Each phase of a 415 V plug needs a contact that carries 63 A from a 6 to 16 mm² stranded core to the socket's sleeve; 60,000 are wanted a year. Taking the shroud's floor as datum, the sleeve needs an 8 mm round pin ending 66 mm forward, which passes an 8.2 mm hole in the insulating carrier and is stopped by that carrier's floor, 3 mm back, against a 69 N pull. Behind it lies a 14.2 mm pocket with a cover 37.2 mm back, through which the core enters by a 7.1 mm hole set 2 mm off the pocket's axis, and two M6 screws come from the opposite side at 23.5 and 32 mm back, tightened to 2 Nm.

One piece from core to sleeve avoids a joint that could heat up. I turn it from C360 brass bar, which cuts and taps cleanly, and plate it with nickel. The shank is 7.95 mm, about 50 mm², so 63 A gives 1.3 A/mm².

The barrel is 14 mm across and 34 mm long. Its front shoulder takes the pull: 69 N over some 88 mm² is under 1 MPa.

The 7.1 mm core hole sits 2 mm off the axis, away from the screws. That leaves 5.45 mm of brass for the M6 threads, where a central hole would leave 3.45 mm, and still 1.45 mm on the thin side. It is 28 mm deep, so the core runs well past both screws, and solid brass remains between the drill point and the shoulder.

The tip is rounded by 2.5 mm to lead into the sleeve. The barrel's edges and the hole's mouth are chamfered 0.3 mm.

The part in OpenSCAD (millimetres):

```openscad
// Phase pin.

$fn = 96;
eps = 0.01;

PIN_L = 66;
PHASE_D = 8;
PIN_UNDER = 0.05;  // pins are h11 over their nickel
TIP_R = 2.5;
FLOOR_T = 3;
BARREL_D = 14;
BARREL_Z = -37;
PIN_EDGE = 0.3;
WIRE_D = 7.1;
WIRE_DEPTH = 28;
DRILL_POINT = 118;
WIRE_X = -2;
TERMINAL_M = 6;
TERMINAL_ZS = [-23.5, -32];

function drill_point(d) = d / 2 / tan(DRILL_POINT / 2);

// Pin and barrel, with a rounded tip and chamfered barrel edges
module pin_body() {
    r = (PHASE_D - PIN_UNDER) / 2;
    barrel_r = BARREL_D / 2;
    rotate_extrude()
        polygon(concat(
            [
                [0, BARREL_Z],
                [barrel_r - PIN_EDGE, BARREL_Z],
                [barrel_r, BARREL_Z + PIN_EDGE],
                [barrel_r, -FLOOR_T - PIN_EDGE],
                [barrel_r - PIN_EDGE, -FLOOR_T],
                [r, -FLOOR_T]
            ],
            [for (i = [0:24]) let (a = i * 90 / 24)
                [r - TIP_R + TIP_R * cos(a), PIN_L - TIP_R + TIP_R * sin(a)]],
            [[0, PIN_L]]
        ));
}

module wire_hole() {
    rotate_extrude()
        polygon([
            [0, -eps],
            [WIRE_D / 2 + PIN_EDGE + eps, -eps],
            [WIRE_D / 2, PIN_EDGE],
            [WIRE_D / 2, WIRE_DEPTH],
            [0, WIRE_DEPTH + drill_point(WIRE_D)]
        ]);
}

module make_pin() {
    difference() {
        pin_body();
        // Wire hole and screw holes
        translate([WIRE_X, 0, BARREL_Z])
            wire_hole();
        for (z = TERMINAL_ZS)
            translate([WIRE_X, 0, z])
                rotate([0, 90, 0])
                    cylinder(d = TERMINAL_M, h = BARREL_D);
    }
}

make_pin();
```
